Stations in this note run rearward from the motor's mounting face, in mm. The shaft of our wrist motor carries, from the front:

- a pulley, bore 8.02, up to 2.5, with a set screw at −4.6; an M3 end screw clamps it on the front bearing, through a washer seated at −13.6
- front bearing 8 × 19 × 6, from 2.5 to 8.5
- rotor cores, bore 10, from 9.75 to 34.75
- a brake hub, bore 8.8, from 36.3 to 42.3
- rear bearing 6 × 15 × 5, from 62.35 to 67.35
- an encoder hub, bore 6.005, pulled on by an M2.5 screw; its web is at 73.8

Cores and brake hub have a flat in the bore, 0.5 deep. From 45.5 to 61.85 the shaft runs inside a fixed 8.8 bore.

The belt pulls 68 N at −10.75, thrust is 58 N rearward, peak torque 0.48 N m, top speed 5,000 rpm. 20,000 a year.

Everything slides on from one end or the other, so the diameters fall both ways from an 11 mm collar between front bearing and rotor. Forward are 8.004 mm for the bearing, a tight fit under the belt's load, and 7.995 mm for the pulley. Rearward are 9.96, 8.76, a 7.6 mm neck that clears the fixed bore by 0.6 mm, and 5.994 mm for the rear bearing and encoder hub.

I turn it from C45, mill three flats 0.5 mm deep, and grind the seats between centres. The cones in the two ends open at 60°, from mouths of 3.6 mm in front and 3.1 mm at the rear, so a common 60° centre bears on 0.5 mm of cone ahead of the thread. In a 90° cone it would bear only on the thread's edge. Undercuts 0.15 mm deep let the wheel run out at both bearing shoulders. The front one leaves 7.7 mm, where about 1,070 N mm of bending gives 24 MPa.

The front end stops at −13.3, 0.3 mm short of the washer, and the rear end at 73.3, 0.5 mm short of the web. Both end screws therefore clamp the hubs and do not bottom on the shaft.

The part in build123d (millimetres):

```python
"""Shaft."""

import math
from build123d import *

LEAD_IN = 0.3  # chamfer on seats
BOND = 0.04  # play in a bonded seat
PITCH = {2: 0.4, 2.5: 0.45, 3: 0.5}
STATOR_AT, HOUSING_AT, HOUSING_END_AT = 14, 30.5, 67.2
FRONT_WALL = 1.5
FRONT_BEARING, REAR_BEARING = (8, 19, 6), (6, 15, 5)
FRONT_JOURNAL_D = 8.004
REAR_JOURNAL_D = 5.994
WAVE_HIGH = 1
FRONT_BEARING_AT = FRONT_WALL + WAVE_HIGH
BOSS_END_AT = FRONT_BEARING_AT + FRONT_BEARING[2]
NIP = 0.15  # the rear bearing stands proud of its seat, so that the retainer grips even the narrowest ring
RETAINER_AT = HOUSING_END_AT + NIP
REAR_BEARING_AT = RETAINER_AT - REAR_BEARING[2]
LAMINATIONS = 40
LAMINATION_T = 0.5
FRAME_L, CORE_L = HOUSING_AT - STATOR_AT, LAMINATIONS * LAMINATION_T
CORE_MIDDLE_AT = STATOR_AT + FRAME_L / 2
CORE_AT, CORE_END_AT = CORE_MIDDLE_AT - CORE_L / 2, CORE_MIDDLE_AT + CORE_L / 2
ROTOR_SEAT_D = 10
SHOULDER_L = 2.5
HUB_AT = 36.3
HUB_L = 6
HUB_SEAT_D = 8.8
SHAFT_D, PULLEY_SEAT_D, SHAFT_FRONT_AT, SHAFT_END_AT = 8, 7.995, -13.3, 73.3
COLLAR_D, NECK_D = 11, 7.6
FLAT_DEEP, FLAT_END_AT = 0.5, -2.5  # for the set screw; two more flats as deep drive the rotor cores and the brake hub
FRONT_THREAD_L, REAR_THREAD_L = 8, 7
CENTRE_ANGLE = 60  # the cones in both ends fit a common centre
UNDERCUT_W, UNDERCUT_DEEP = 1.1, 0.15  # lets the wheel run out at the bearings' shoulders
UNDERCUTS = [(FRONT_BEARING[0], BOSS_END_AT - UNDERCUT_W), (REAR_BEARING[0], REAR_BEARING_AT)]  # diameter, and the station where it starts
FORWARD = Rot(180, 0, 0)  # turns a tapped hole to go in from the front
BELOW = (Align.CENTER, Align.CENTER, Align.MAX)


def drilled_depth(size, thread):
    """A blind hole is drilled three pitches deeper than its thread."""
    return thread + 3 * PITCH[size]


def tapped_hole(size, thread):
    """A blind thread at each of the current locations, pointing to -z."""
    Cylinder(size / 2, thread, align=BELOW, mode=Mode.SUBTRACT)
    Cylinder((size - PITCH[size]) / 2, drilled_depth(size, thread), align=BELOW, mode=Mode.SUBTRACT)


def section(corners, plane=Plane.XZ):
    """A polygon of corners (x, y) and rounded corners (x, y, radius); on XZ, the half section of a round piece."""
    radii = {corner[:2]: corner[2] for corner in corners if corner[2:] and corner[2]}
    with BuildSketch(plane) as sketch:
        with BuildLine():
            Polyline(*[corner[:2] for corner in corners], close=True)
        make_face()
        for radius in sorted(set(radii.values())):
            fillet([v for v in sketch.vertices() if any(r == radius and math.dist((v.X, v.Y), spot) < 1e-5 for spot, r in radii.items())], radius)
    return sketch.sketch


ROTOR_AT, ROTOR_END_AT = CORE_AT - SHOULDER_L, CORE_END_AT + SHOULDER_L
SHAFT_STEPS = [  # diameter, and the station where it ends
    (PULLEY_SEAT_D, FRONT_BEARING_AT), (FRONT_JOURNAL_D, BOSS_END_AT), (COLLAR_D, ROTOR_AT), (ROTOR_SEAT_D - BOND, ROTOR_END_AT),
    (HUB_SEAT_D - BOND, HUB_AT + HUB_L), (NECK_D, REAR_BEARING_AT), (REAR_JOURNAL_D, SHAFT_END_AT)]


def shaft_profile():
    """(radius, station) from the front end to the rear; each seat behind the collar has a lead-in at its end."""
    points = [(PULLEY_SEAT_D / 2 - LEAD_IN, SHAFT_FRONT_AT)]
    for (d, end), start in zip(SHAFT_STEPS, [SHAFT_FRONT_AT + LEAD_IN, *[end for _, end in SHAFT_STEPS]]):
        leads_in = end > ROTOR_AT and d != NECK_D
        points += [(d / 2, start), (d / 2, end - LEAD_IN), (d / 2 - LEAD_IN, end)] if leads_in else [(d / 2, start), (d / 2, end)]
    return points


FLATS = [  # height over the axis, and the stations where it starts and ends
    (SHAFT_D / 2 - FLAT_DEEP, SHAFT_FRONT_AT, FLAT_END_AT), ((ROTOR_SEAT_D - BOND) / 2 - FLAT_DEEP, ROTOR_AT, ROTOR_END_AT),
    ((HUB_SEAT_D - BOND) / 2 - FLAT_DEEP, HUB_AT, HUB_AT + HUB_L)]


def make_ring(outside, bore, length):
    with BuildPart() as ring:
        with BuildSketch():
            Circle(outside / 2)
            Circle(bore / 2, mode=Mode.SUBTRACT)
        extrude(amount=length)
    return ring.part


with BuildPart() as shaft:
    revolve(section([(0, SHAFT_FRONT_AT), *shaft_profile(), (0, SHAFT_END_AT)]), Axis.Z)
    for d, start in UNDERCUTS:
        with Locations((0, 0, start)):
            add(make_ring(d + 1, d - 2 * UNDERCUT_DEEP, UNDERCUT_W), mode=Mode.SUBTRACT)
    for height, start, end in FLATS:
        with Locations((height, 0, start)):
            Box(1, SHAFT_D, end - start, align=(Align.MIN, Align.CENTER, Align.MIN), mode=Mode.SUBTRACT)
    for end, size, thread in ((Pos(0, 0, SHAFT_FRONT_AT) * FORWARD, 3, FRONT_THREAD_L), (Pos(0, 0, SHAFT_END_AT), 2.5, REAR_THREAD_L)):
        with Locations(end):
            tapped_hole(size, thread)
            mouth = size / 2 + LEAD_IN
            Cone(0, mouth, mouth / math.tan(math.radians(CENTRE_ANGLE / 2)), align=BELOW, mode=Mode.SUBTRACT)  # a centre to turn and grind on

result = shaft.part
```
